Along each front edge of a crop-spraying drone's frame, something must hold two flat plates 47.625 mm apart and carry a whip antenna. Take the forward of two vertical M4 bolts as the datum: the second bolt is 54 mm astern, each bolt runs inside a 7.94 mm spacer that takes its clamping force, the plates end 11 mm outboard, and a tube clamp begins 16 mm ahead. The 8 g antenna points outboard at mid-height, 27 mm astern of the datum, with a 6 mm stem and an 11 mm foot, and its cable continues inboard; the part also braces the plates against each other in pesticide mist, and 600 are needed a year.

The plates need a spacer that also resists shear between them, and the antenna needs an upright face with a way through for its cable. A box section does both, so I saw 6063-T6 box of 47.625 × 25.4 × 1.6 mm, whose height is the plate gap itself.

- **Length:** 78 mm. It reaches 11 mm ahead of the first bolt, clear of the tube clamp, and 13 mm past the second.
- **Bolt holes:** 8.1 mm, right through, to pass the 7.94 mm spacers. The thin walls therefore needn't carry the bolts' clamping force. The holes lie 6 mm outboard of the beam's middle, which leaves its outer face 4.3 mm inside the plates' edge.
- **Antenna hole:** 6.1 mm through both side walls at mid-height. The outer wall holds the stem and the inner one passes the cable.

All holes are drilled in one jig. The beam is then tumbled and anodised against the spray.

The part in build123d (millimetres):

```python
"""Front beam."""

from build123d import *

LOW = (Align.CENTER, Align.CENTER, Align.MIN)
SIDES = (1, -1)
CLEAR = {3: 3.4, 4: 4.5, 5: 5.5, 6: 6.6, 8: 8.4}
FRAME_GAP = 47.625
BEAM_W, BEAM_WALL, BEAM_R, BEAM_BOLT_OUT = 25.4, 1.6, 2, 6
BEAM_SLEEVE_HOLE = 8.1
FRONT_BEAM, FRONT_BEAM_BOLTS = (-214, -136), (-203, -149)
REAR_BEAM, REAR_BEAM_BOLTS = (-6, 134), (8, 72, 122)
RACK_BOLTS_Y, RACK_BOLTS_DZ, RACK_SLEEVE = (60, 102), 16, (8, 4.3, 25)
WHIP_Y = -176
WHIP_HOLE = 6.1


def beam_holes(rear):
    """A side beam's holes as (mouth, direction, diameter, depth). It lies along y about its middle, and +x is its outer side."""
    ends, bolts = (REAR_BEAM, REAR_BEAM_BOLTS) if rear else (FRONT_BEAM, FRONT_BEAM_BOLTS)
    mid = sum(ends) / 2
    holes = [((BEAM_BOLT_OUT, y - mid, FRAME_GAP / 2), (0, 0, -1), BEAM_SLEEVE_HOLE, FRAME_GAP + 2) for y in bolts]
    if rear:
        return holes + [((side * BEAM_W / 2, y - mid, k * RACK_BOLTS_DZ), (-side, 0, 0), d, 6)
                        for side, d in ((1, RACK_SLEEVE[0] + 0.2), (-1, CLEAR[4])) for y in RACK_BOLTS_Y for k in SIDES]
    return holes + [((BEAM_W / 2, WHIP_Y - mid, 0), (-1, 0, 0), WHIP_HOLE, BEAM_W + 3)]


def drill(holes):
    """Cuts holes given as (mouth, direction, diameter, depth) into the piece being built."""
    for mouth, direction, d, depth in holes:
        with Locations(Plane(mouth, z_dir=direction).offset(-1)):
            Cylinder(d / 2, depth + 1, align=LOW, mode=Mode.SUBTRACT)


rear = False

ends = REAR_BEAM if rear else FRONT_BEAM
with BuildPart() as beam:
    with BuildSketch(Plane.XZ):
        RectangleRounded(BEAM_W, FRAME_GAP, BEAM_R)
        RectangleRounded(BEAM_W - 2 * BEAM_WALL, FRAME_GAP - 2 * BEAM_WALL, BEAM_R - BEAM_WALL, mode=Mode.SUBTRACT)
    extrude(amount=(ends[1] - ends[0]) / 2, both=True)
    drill(beam_holes(rear))

result = beam.part
```
